On the little finger of an air-driven therapy glove, a bellows must be held along the finger's back so that it curls the finger instead of just growing longer. Measure from the middle of its first group of folds. Six groups, 17 mm across and 9.3 mm long, follow at 17 mm pitch, with 10.5 mm necks between them, on an axis 12 mm above the cloth. The closed, round end reaches 99.8 mm. At the other end the neck stops at -5.5 mm and narrows to an air tube that swells to 7.2 mm. The part is fixed to 2 mm cloth, 23 mm wide, with 3.2 mm locating holes at 51 and 85 mm; a 0.5 mm stay, with a 2.5 mm slot for the stud, doubles the cloth at the second. It takes 13.3 N of thrust in use and 17 N at the relief valve, and bends 25 degrees under each group. Suction must not flatten the necks. Yearly need: 20,000.

This part has to bend easily under each group of folds, yet stretch much less than the bellows. One injection moulding in TPU of 55 Shore A does both: an unbroken strip, 16 by 2 mm, with closed hoops standing on it. At an assumed 3 MPa the strip alone stretches 13.3 / (3 × 32) = 14 % in the gaps, and the cloth takes a share.

The hoops are 7 mm long, which leaves 10 mm gaps for the folds and for the sewing needle. Their 10.6 mm bores leave 0.05 mm a side round the necks for cement, which keeps them round under suction. The 17 mm folds must first be drawn through these bores, so an expander has to hold the hoops wide, a stretch of about 60 %. A 12.5 mm cap closes over the bellows' end, and the base hoop narrows to 7.2 mm for the tube.

One long core pin forms all the bores, and the mould's halves can hold it in every gap. It leaves through the 7.2 mm base, which must stretch to 10.6 mm. A plate from below cores each foot 5.1 mm deep, leaving 1.6 mm under the bore. Two 3 mm studs, 1.5 and 2.4 mm long, fit the holes without reaching the skin. They taper to 2.4 mm, so that the longer also enters the stay's slot.

CAD program (CadQuery, mm):

```python
"""Little spine."""

import math
import cadquery as cq

GROUPS = {"Thumb": 5, "Little": 6, "Long": 7}  # groups of folds; the spine has a flexure under each
PITCH, GAP = 17, 10  # of the hoops, and between two of them
NECK_D = 10.5
TIP_NECK_L = 4.5
INLET_NECK_L = {"Thumb": 0.5, "Little": 0.5, "Long": 5.5}
SHOULDER_L = 1.5
AXIS_H = 12
STRIP_W, STRIP_T, STRIP_EDGE, STRIP_CORNER = 16, 2, 0.6, 2
HOOP_W, HOOP_L, HOOP_EDGE, FOOT_LEAN = 14.5, PITCH - GAP, 1, 6


class Cap:
    def __init__(self, length, mouth, end, edge):
        self.length = length
        self.mouth, self.end = mouth, end  # its widths toward the folds and at its far end
        self.edge = edge  # the radius round that end


HOOP = Cap(HOOP_L, HOOP_W, HOOP_W, HOOP_EDGE)
TAPERED_CAP, SQUARE_CAP = Cap(12, 15.5, 12.5, 2.5), Cap(12.5, 16, 15, 1.5)
BASE_CAP, BASE_HOOP = Cap(15, 16, 16, 1.5), Cap(HOOP_L, 15.5, 15.5, 1.5)
TIP_CAPS = {"Thumb": SQUARE_CAP, "Little": SQUARE_CAP, "Long": TAPERED_CAP}
BASE_CAPS = {"Thumb": BASE_HOOP, "Little": BASE_HOOP, "Long": BASE_CAP}
CAP_MOUTH_EDGE = 0.7
MOULD_LINE_W, MOULD_LINE_H = 0.4, 0.1
SOCKET_D, LEAD_IN = NECK_D + 0.1, 0.3
CORING_H, CORING_WALL, CORING_R, CORE_DRAFT = 5.1, 1.6, 1.2, 1  # each foot is cored from below
STUD_D = 3
STUD_HEIGHTS = (1.5, 2.4)
SLEEVE_BULGE_D = 7.2


def flexure(k):
    """How far along a digit flexure k lies. Hoop k stands half a pitch further on."""
    return (k - 1) * PITCH


def studs(size):
    """(x, y) of the studs, under the middle flexure and the last."""
    return [(0, flexure(k)) for k in (GROUPS[size] // 2 + 1, GROUPS[size])]


def tip_mouth(size):
    return flexure(GROUPS[size]) + GAP / 2


def spine_ends(size):
    return -GAP / 2 - BASE_CAPS[size].length, tip_mouth(size) + TIP_CAPS[size].length


def spout_root(size):
    """Where the upper tube meets the bellows' shoulder, inside the base cap."""
    return -GAP / 2 - INLET_NECK_L[size] - SHOULDER_L


def foot(width, z):
    """Half the width of a hoop's foot, which narrows from the ring to its sole."""
    lean = math.radians(FOOT_LEAN)
    return width / 2 / math.cos(lean) - (AXIS_H - z) * math.tan(lean)


def hoop_section(width, y):
    """A ring about the bellows axis on its foot, on the plane at y."""
    high = AXIS_H - width / 2 * math.sin(math.radians(FOOT_LEAN))
    side, low = foot(width, high), foot(width, 0)
    return (
        cq.Workplane("XZ", origin=(0, y, 0))
        .moveTo(-side, high)
        .lineTo(-low, 0)
        .lineTo(low, 0)
        .lineTo(side, high)
        .threePointArc((0, AXIS_H + width / 2), (-side, high))
        .close()
    )


def mould_line(start, end):
    """The fine ridge along a crown where the mould parts, from one (y, width) to another."""
    sections = [
        cq.Workplane("XZ", origin=(0, y, AXIS_H + width / 2))
        .polyline([(-MOULD_LINE_W, -MOULD_LINE_H), (MOULD_LINE_W, -MOULD_LINE_H), (0, MOULD_LINE_H)])
        .close()
        .val()
        for y, width in (start, end)
    ]
    return cq.Solid.makeLoft(sections, True)


def hoops(size):
    """Base cap, hoops and tip cap, each with the frame at its mouth."""
    between = [(cq.Location((0, flexure(k) + GAP / 2, 0)), HOOP) for k in range(1, GROUPS[size])]
    return [
        (cq.Location((0, -GAP / 2, 0), (0, 0, 1), 180), BASE_CAPS[size]),
        *between,
        (cq.Location((0, tip_mouth(size), 0)), TIP_CAPS[size]),
    ]


def hoop(cap):
    """A hoop or cap before it is bored, from its mouth at y = 0."""
    narrowing = (cap.mouth - cap.end) / cap.length
    if narrowing:
        sections = [hoop_section(cap.mouth, 0).val(), hoop_section(cap.end, cap.length).val()]
        block = cq.Workplane(obj=cq.Solid.makeLoft(sections, True))
    else:
        block = hoop_section(cap.mouth, 0).extrude(-cap.length)
    block = block.faces(">Y").edges("not <Z").fillet(cap.edge)
    block = block.faces("<Y").edges("not <Z").fillet(HOOP_EDGE if cap is HOOP else CAP_MOUTH_EDGE)
    return block.union(mould_line(*[(y, cap.mouth - narrowing * y) for y in (HOOP_EDGE, cap.length - cap.edge)]))


def spine_bore(size):
    """What the one core pin forms: the tube's way into the base cap, the seats of the necks, and the socket in the tip cap."""
    start, shoulder, dome = spine_ends(size)[0] - STRIP_EDGE, spout_root(size), tip_mouth(size) + TIP_NECK_L
    r = SOCKET_D / 2
    return (
        cq.Workplane(cq.Plane(origin=(0, 0, AXIS_H), xDir=(0, 0, -1), normal=(1, 0, 0)))
        .moveTo(0, dome + r)
        .lineTo(0, start)
        .lineTo(SLEEVE_BULGE_D / 2, start)
        .lineTo(SLEEVE_BULGE_D / 2, shoulder + SHOULDER_L / 3)
        .lineTo(r, shoulder + SHOULDER_L)
        .lineTo(r, dome)
        .threePointArc((r * math.sqrt(0.5), dome + r * math.sqrt(0.5)), (0, dome + r))
        .close()
        .revolve(360, (0, 0), (0, 1))
    )


def coring(cap):
    """The pocket that takes the lump out of a foot."""
    outline = (
        cq.Sketch()
        .rect(2 * (foot(cap.end, 0) - CORING_WALL), cap.length - 2 * CORING_WALL)
        .vertices()
        .fillet(CORING_R)
    )
    pocket = cq.Workplane("XY").placeSketch(outline).extrude(CORING_H, taper=CORE_DRAFT)
    return pocket.translate((0, cap.length / 2, 0))


size = "Little"

start, end = spine_ends(size)
nose = TIP_CAPS[size]
half = [(STRIP_W / 2, start + STRIP_EDGE), (STRIP_W / 2, tip_mouth(size) + STRIP_CORNER), (foot(nose.end, 0) - STRIP_EDGE, end - nose.edge)]
moulding = (
    cq.Workplane("XY")
    .polyline([*half, *[(-x, y) for x, y in half[::-1]]])
    .close()
    .extrude(STRIP_T)
    .edges("|Z")
    .fillet(STRIP_CORNER)
    .faces(">Z")
    .edges()
    .fillet(STRIP_EDGE)
)
for frame, cap in hoops(size):
    moulding = moulding.union(cq.Workplane(obj=hoop(cap).val().moved(frame)))
for (x, y), height in zip(studs(size), STUD_HEIGHTS):
    stud = cq.Solid.makeCone(STUD_D / 2 - LEAD_IN, STUD_D / 2, height, cq.Vector(x, y, -height))
    moulding = moulding.union(cq.Workplane(obj=stud))
moulding = moulding.cut(spine_bore(size))
for frame, cap in hoops(size):
    moulding = moulding.cut(cq.Workplane(obj=coring(cap).val().moved(frame)))

result = moulding
```
